We need the bare circuit board that connects a micro:bit to a small robot's servos, lights, speakers, touch wires and battery. 50 a year go into robots.

It lies flat in a space 90 mm wide and 49.5 mm deep. With the board's centre as datum, four 1 x 2 toy bricks carry it, with studs at x = ±32 and ±40 mm, y = ±20 mm. Studs are 4.85 mm across and 1.7 mm high. Tape brings the four outermost to 5.15 mm, and that alone should give the grip. Users will also press the board onto bricks in other places along its edge, at 8 mm pitch.

The upright micro:bit socket is soldered on the surface, 57 mm long and 10 mm over its leads, centred at y = -8 mm. Behind it come:
- two 3-pin servo headers, 2.54 mm pitch, pins 0.64 mm square
- 2-pin battery and 3-pin mouth sockets, 2.0 mm pitch
- 2-pin speaker and 3-pin touch sockets, 1.5 mm pitch

The pins of these four sockets are 0.5 mm square.

Bricks at any place along the edge mean stud holes all the way round. I lay out 11 by 6 positions at 8 mm and keep the outer ring, 30 holes, which leaves the middle for parts and tracks. The outline is 87.6 x 47.6 mm with 2 mm corners, 0.4 mm under the full grid, and it fits the space.

The holes are 5.05 mm. They clear a bare stud by 0.2 mm, and only the taped ones, at 5.15 mm, are squeezed. Between holes 2.95 mm of board remains.

All cable connectors stand in one row at y = 12 mm, between the micro:bit socket and the rear stud holes, so every plug is reached from behind. Header pins measure 0.91 mm over their corners and get 1.0 mm holes; the 0.5 mm pins measure 0.71 mm and get 0.75 mm. The board is etched and drilled 1.6 mm FR4, just thinner than a stud is high.

The model, in build123d:

```python
"""Breakout board."""

from build123d import *

GRID = 8
PCB, COLUMNS, ROWS = 1.6, 11, 6
STUD_HOLE = 5.05
BREAKOUT_W, BREAKOUT_D = COLUMNS * GRID - 0.4, ROWS * GRID - 0.4
RINGS = [((i - (COLUMNS - 1) / 2) * GRID, (j - (ROWS - 1) / 2) * GRID) for j in range(ROWS) for i in range(COLUMNS) if i in (0, COLUMNS - 1) or j in (0, ROWS - 1)]
HEADER_Y = 12
HEADERS = {"eye servo": 1, "arm servo": 12}  # x of the usual three-pin servo headers, which take a plug either way round without harm
PITCH = 2.54
HEADER_HOLE = 1.0
JST_PH, JST_ZH = (2, 3.9, 4.5, 6), (1.5, 3, 3.5, 4.5)  # pitch, length beyond the pins' span, width, height
JST_HOLE = 0.75
SOCKETS = {"speakers": (-20, 2, JST_ZH), "mouth": (-11, 3, JST_PH), "touch": (21.5, 3, JST_ZH), "battery": (30.5, 2, JST_PH)}  # x, ways and series: keyed, and no two alike


def ways(count, pitch=PITCH):
    return [(k - (count - 1) / 2) * pitch for k in range(count)]


with BuildPart() as board:
    with BuildSketch():
        RectangleRounded(BREAKOUT_W, BREAKOUT_D, 2)
        with Locations(*RINGS):  # for brick studs
            Circle(STUD_HOLE / 2, mode=Mode.SUBTRACT)
        with Locations(*[(x + way, HEADER_Y) for x in HEADERS.values() for way in ways(3)]):
            Circle(HEADER_HOLE / 2, mode=Mode.SUBTRACT)
        with Locations(*[(x + way, HEADER_Y) for x, count, (pitch, *_) in SOCKETS.values() for way in ways(count, pitch)]):
            Circle(JST_HOLE / 2, mode=Mode.SUBTRACT)
    extrude(amount=PCB)

result = board.part
```
